Back half of an indoor robot's bell-shaped cover, 150 a year. Origin: floor under the centre; x back, z up, mm.

- Joins the front shell at x -65 and the skirt at z 75; top rim 839 to 856. Half width 245 at z 190, 152 at z 790; back at x 241 and 132.
- Arms: a 44 collar turns at (-5, ±152, 790), axis 12.5° up.
- M4 screws, each side: x -56, z 173 and 352; x 98, z 86; x 56, z 806.
- On the back's middle line: fan 60 at z 766; button 22 at 701; pinhole 4 at 654; oval panel 217 x 122 at 501, sunk 21, with a camera plug 44 behind it at 521.
- Charging face at x 230: M4 pins at z 116, 137, 158; M3 screws at y ±10, z 98; 12 socket at 185.
- Wiped daily; taken off for service.

A cover 780 mm high and 306 mm deep, at 150 a year, is work for vacuum forming: one tool, 10 mm ABS sheet, then routing, drilling and paint. The tool's mouth covers 0.33 m² and the formed skin, with the two end walls that are cut away, 0.8 m², so the sheet thins to the 4 mm wall on average.

The form must leave its tool towards the front, so the flanks close in by 1.5° to the rear. The panel's recess opens by 4° and the shallow charging bay by 22°. Both have radii of 4 mm at the floor and 10 mm at the rim, since sheet thins in sharp corners. Forming the recesses in the shell itself keeps it closed behind panel and pins, with holes only for the camera's plug, pins, socket and screws.

The shoulder holes are 50 mm, which leaves 3 mm round the arms' collars for a soft ring. The fan breathes through a field of 3.5 mm holes, 7 mm apart, with their centres inside a 62 mm circle. The edge stops half a millimetre short of the seam's plane, as its share of a 1 mm gap.

CAD program (build123d, mm):

```python
"""Rear shell."""

import math
from bisect import bisect
from functools import cache
from itertools import accumulate
from build123d import *

SIDES = (-1, 1)  # left, right
DOWN = (Align.CENTER, Align.CENTER, Align.MAX)
CLEAR = {2.5: 2.9, 3: 3.4, 4: 4.5, 5: 5.5, 6: 6.6, 8: 9}  # ISO 273 clearance holes
BOND = 0.1  # glue line
BODY = [(20, -233, 233, 238, 2.9), (80, -239, 240, 243, 2.9), (190, -240, 241, 245, 2.95), (320, -236, 232, 239, 2.9), (450, -224, 215, 224, 2.85),
        (590, -203, 187, 196, 2.75), (700, -183, 157, 172, 2.75), (790, -161, 132, 152, 2.75), (870, -132, 106, 124, 2.65)]
FRONT_FULLNESS, BODY_DRAFT = 2.2, 1.5
SEAM_X, SEAM_GAP = -65, 1  # the seam runs straight on behind the arms, where a bow would undercut the forming tool
WALL, SHELL_Z, SHELL_TOP = 4, 75, 856
RIM = {-1: (832, 838, 92, 128), 1: (839, 846, 62, 104)}  # top edge, front and back: z in the middle, z and y on the way up, y at the top
REAR_CAMERA_Z = 521
CAMERA_SOCKET = (44, 5, 20, 25, -3)
PANEL_Z, PANEL_SIZE, PANEL_R = 501, (217, 122), 56  # dark oval on the back
PANEL_DEPTH = 21
PANEL_BACK_X = 150
PANEL_DRAFT = 4
RECESS_R = (4, 10)  # at the floor and at the rim
GRILLE_Z, GRILLE_D, GRILLE_PITCH, GRILLE_HOLE = 766, 62, 7, 3.5
BUTTON_Z, BUTTON_HOLE, PINHOLE_Z, PINHOLE_D = 701, 22.5, 654, 4
BAY_Z, BAY_SIZE, BAY_R, BAY_FLOOR_X, BAY_DRAFT = 144, (58, 110), 21, 230, 22  # the charging bay
CONTACT_Z = 137
CONTACT_PITCH = 21
SOCKET_Z = 185
SEAM_SCREW_X, SEAM_SCREW_Z = -56, (173, 352)
LOW_SCREW_X, LOW_SCREW_Y, LOW_SCREW_Z = 98, 70, 86
MID_SCREW, HIGH_SCREW = (-84, 621), (56, 806)  # x, z
SHOULDER_AT = (-5, 152, 790)
SHOULDER_TILT = 12.5
SHOULDER_HOLE = 50
CHASSIS_Z = 53
CHASSIS_T = 5
CHASSIS_TOP = CHASSIS_Z + CHASSIS_T
PLATE_Z = 819
PLATE_T = 4
PLATE_TOP = PLATE_Z + PLATE_T
DECK_Z = (300, 590)
DECK_T = 3


def row_at(rows, station):
    """The sizes at a station, on smooth curves through the rows."""
    k = min(max(bisect([row[0] for row in rows], station) - 1, 0), len(rows) - 2)
    step = rows[k + 1][0] - rows[k][0]
    t = (station - rows[k][0]) / step

    def slope(j, i):
        a, b, c = rows[max(j - 1, 0)], rows[j], rows[min(j + 1, len(rows) - 1)]
        if j in (0, len(rows) - 1):
            return (c[i] - a[i]) / (c[0] - a[0])
        before, after = b[0] - a[0], c[0] - b[0]
        return ((b[i] - a[i]) * after / before + (c[i] - b[i]) * before / after) / (before + after)

    return [(1 + 2 * t) * (1 - t) ** 2 * rows[k][i] + t * (1 - t) ** 2 * step * slope(k, i) + t * t * (3 - 2 * t) * rows[k + 1][i] + t * t * (t - 1) * step * slope(k + 1, i)
            for i in range(1, len(rows[0]))]


def polar(radius, degrees, centre=(0, 0)):
    return centre[0] + radius * math.cos(math.radians(degrees)), centre[1] + radius * math.sin(math.radians(degrees))


def oval_point(a, b, fullness, degrees):
    """A point of an oval with half axes a and b: fullness 2 is an ellipse, 4 nearly a rectangle."""
    c, s = polar(1, degrees)
    reach = (abs(c) ** fullness + abs(s) ** fullness) ** (-1 / fullness)
    return a * c * reach, b * s * reach


def body_level(point, end=None):
    """Below zero inside the body's skin, above zero outside. end: -1 for the front half, 1 for the rear."""
    front, back, half, fullness = row_at(BODY, point.Z)
    end = end or (1 if point.X > SEAM_X else -1)
    depth, n, run = (back - SEAM_X, fullness, point.X - SEAM_X) if end > 0 else (SEAM_X - front, FRONT_FULLNESS, SEAM_X - point.X)
    return ((max(run, 0) / depth) ** n + abs(point.Y / (half - run * math.tan(math.radians(BODY_DRAFT)))) ** n) ** (1 / n) - 1


def body_normal(point, end=None):
    return Vector(*(body_level(point + step, end) - body_level(point - step, end) for step in (Vector(0.1, 0, 0), Vector(0, 0.1, 0), Vector(0, 0, 0.1)))).normalized()


def crossing(level, start, way, reach=400):
    """Where a line from inside a skin leaves it."""
    low, high = 0, reach
    for _ in range(26):
        middle = (low + high) / 2
        low, high = (middle, high) if level(Vector(start) + Vector(way) * middle) < 0 else (low, middle)
    return Vector(start) + Vector(way) * low


def on_body(start, way):
    """The plane that touches the body's skin there: z points out, x lies level."""
    point = crossing(body_level, start, way)
    return Plane(point, x_dir=Vector(0, 0, 1).cross(body_normal(point)), z_dir=body_normal(point))


def on_back(z, y=0):
    return on_body((0, y, z), (1, 0, 0))


def on_front(z, y=0):
    return on_body((SEAM_X, y, z), (-1, 0, 0))


def on_side(x, z, side):
    return on_body((x, 0, z), (0, side, 0))


@cache
def skin_points(z, end):
    """Points and normals round one half of the body at height z, from the left to the right, starting past the seam."""
    front, back, half, fullness = row_at(BODY, z)
    depth, n = (back - SEAM_X, fullness) if end > 0 else (SEAM_X - front, FRONT_FULLNESS)
    lean = math.tan(math.radians(BODY_DRAFT))
    arc = [(-0.12 * depth, -1), *(oval_point(depth, 1, n, degrees) for degrees in (-90, -83, -72, -60, -48, -36, -24, -12))]
    arc = [*arc, (depth, 0), *((run, -share) for run, share in arc[::-1])]
    points = [Vector(SEAM_X + end * run, share * (half - lean * run), z) for run, share in arc]
    return [(point, body_normal(point, end)) for point in points]


def body_points(z, end, inset=0):
    return [point - Vector(n.X, n.Y, 0) * (inset / (1 - n.Z ** 2)) for point, n in skin_points(z, end)]


def body_section(z, end, inset):
    points, waist = body_points(z, end, inset), body_points(450, end)
    run = [0, *accumulate((b - a).length for a, b in zip(waist, waist[1:]))]
    return Wire([Edge.make_spline(points, parameters=[s / run[-1] for s in run]), Edge.make_line(points[-1], points[0])])


@cache
def body_form(end, inset=0):
    """The front (-1) or rear (1) half of the bell, inset below its skin."""
    return Solid.make_loft([body_section(z, end, inset) for z in range(BODY[0][0], BODY[-1][0] + 1, 34)])


def side_prism(points, width=700):
    """A side outline (x, z), drawn right across the robot."""
    with BuildPart() as prism:
        with BuildSketch(Plane.XZ):
            Polygon(*points, align=None)
        extrude(amount=width / 2, both=True)
    return prism.part


def slab(x0, x1, z0, z1):
    return side_prism([(x0, z0), (x1, z0), (x1, z1), (x0, z1)])


def rim_outline(end):
    """What is trimmed off above a shell's top edge, seen along x."""
    low, middle, y, top_y = RIM[end]
    with BuildSketch(Plane.YZ) as outline:
        with BuildLine():
            centre = ThreePointArc((-y, middle), (0, low), (y, middle))
            for side in SIDES:
                TangentArc((side * y, middle), (side * top_y, SHELL_TOP), tangent=(centre % (side > 0)) * side)
            Polyline((-top_y, SHELL_TOP), (-top_y - 20, SHELL_TOP + 20), (top_y + 20, SHELL_TOP + 20), (top_y, SHELL_TOP))
        make_face()
    return outline.sketch


def mirrored(points):
    return [(side * a, b) for side in SIDES for a, b in points]


def drill(points, diameter, depth=None, plane=Plane.XY):
    """Holes into the part being built, down from a plane; right through if no depth is given."""
    with Locations(*[plane.location * Pos(*point) for point in points]):
        Cylinder(diameter / 2, depth or 600, align=DOWN if depth else Align.CENTER, mode=Mode.SUBTRACT)


def outward(origin, side, tilt=0):
    """z to that side and up by tilt, y up."""
    return Plane(origin, x_dir=(-side, 0, 0), z_dir=(0, side * polar(1, tilt)[0], polar(1, tilt)[1])).location


def shoulder_frame(side):
    return outward((SHOULDER_AT[0], side * SHOULDER_AT[1], SHOULDER_AT[2]), side, SHOULDER_TILT)


def lug_frame(x, z, side):
    """At a screw beside the seam; x points away from the seam."""
    skin = on_side(x, z, side)
    return Plane(skin.origin, x_dir=skin.x_dir * (-side if x > SEAM_X else side), z_dir=skin.z_dir)


BUTTON_SKIN = on_back(BUTTON_Z)
CAMERA_SKIN = on_back(REAR_CAMERA_Z).offset(BOND - PANEL_DEPTH)
SEAM_SKINS = [lug_frame(SEAM_SCREW_X, z, side) for z in SEAM_SCREW_Z for side in SIDES]
BRACKETS = {"Low": ([on_front(LOW_SCREW_Z, side * LOW_SCREW_Y) for side in SIDES] + [on_side(LOW_SCREW_X, LOW_SCREW_Z, side) for side in SIDES], CHASSIS_TOP),
            "Middle": ([on_side(*MID_SCREW, side) for side in SIDES], DECK_Z[1] + DECK_T), "High": ([on_side(*HIGH_SCREW, side) for side in SIDES], PLATE_TOP)}
REAR_SCREW_SKINS = SEAM_SKINS + BRACKETS["Low"][0][2:] + BRACKETS["High"][0]
BAY_FLOOR = Plane.YZ.offset(BAY_FLOOR_X)
CONTACTS, CONTACT_SCREWS = [(0, CONTACT_Z + k * CONTACT_PITCH) for k in (-1, 0, 1)], mirrored([(10, BAY_Z - BAY_SIZE[1] / 2 + 9)])
BAY_HOLES = {CLEAR[3]: CONTACT_SCREWS, CLEAR[4]: CONTACTS, 12.2: [(0, SOCKET_Z)]}


def grille_holes():
    rise = GRILLE_PITCH * math.sqrt(3) / 2
    spots = [((i + j % 2 / 2) * GRILLE_PITCH, j * rise) for j in range(-6, 7) for i in range(-6, 7)]
    return [(y, GRILLE_Z + z) for y, z in spots if math.hypot(y, z) < GRILLE_D / 2]


def back_plug(x, z, size, corner, grow, taper):
    """A round-cornered outline on the back, drawn out from x."""
    with BuildPart() as plug:
        with BuildSketch(Plane.YZ.offset(x)):
            with Locations((0, z)):
                RectangleRounded(size[0] + 2 * grow, size[1] + 2 * grow, corner + grow)
        extrude(amount=70, taper=taper)
    return plug.part


def back_form(inset=0):
    """The rear half of the bell, with the recesses for the back panel and the charging bay."""
    panel = back_plug(PANEL_BACK_X, PANEL_Z, PANEL_SIZE, PANEL_R, inset, -PANEL_DRAFT) - body_form(1, PANEL_DEPTH + inset)
    bay = back_plug(BAY_FLOOR_X - inset, BAY_Z, BAY_SIZE, BAY_R, inset * math.tan(math.radians(45 - BAY_DRAFT / 2)), -BAY_DRAFT)
    with BuildPart() as back:
        add(body_form(1, inset))
        for recess in (panel, bay):
            floor = min(recess.faces(), key=lambda face: face.normal_at().X)
            add(recess.fillet(RECESS_R[0] + inset, floor.edges()), mode=Mode.SUBTRACT)
        fillet([edge for rim in back.faces().sort_by(SortBy.AREA)[-1].inner_wires() for edge in rim.edges()], RECESS_R[1] - inset)
    return back.part


with BuildPart() as shell:
    add(back_form())
    add(back_form(WALL), mode=Mode.SUBTRACT)
    add(slab(SEAM_X + SEAM_GAP / 2, 300, SHELL_Z, SHELL_TOP), mode=Mode.INTERSECT)
    extrude(rim_outline(1), amount=300, both=True, mode=Mode.SUBTRACT)
    with BuildSketch(Plane.YZ):
        with Locations(*grille_holes()):
            Circle(GRILLE_HOLE / 2)
    extrude(amount=300, mode=Mode.SUBTRACT)
    for diameter, spots in BAY_HOLES.items():
        drill(spots, diameter, 2 * WALL, BAY_FLOOR.offset(1))
    drill([(0, 0)], PINHOLE_D, 2 * WALL, on_back(PINHOLE_Z).offset(1))
    with Locations(*REAR_SCREW_SKINS):
        Cylinder(CLEAR[4] / 2, 12, mode=Mode.SUBTRACT)
    with Locations(BUTTON_SKIN):  # IEC 60947-5-1 hole of 22
        Cylinder(BUTTON_HOLE / 2, 14, mode=Mode.SUBTRACT)
    with Locations(CAMERA_SKIN):
        Cylinder(CAMERA_SOCKET[0] / 2, 16, mode=Mode.SUBTRACT)
    with Locations(*[shoulder_frame(side) for side in SIDES]):
        Cylinder(SHOULDER_HOLE / 2, 30, mode=Mode.SUBTRACT)

result = shell.part
```
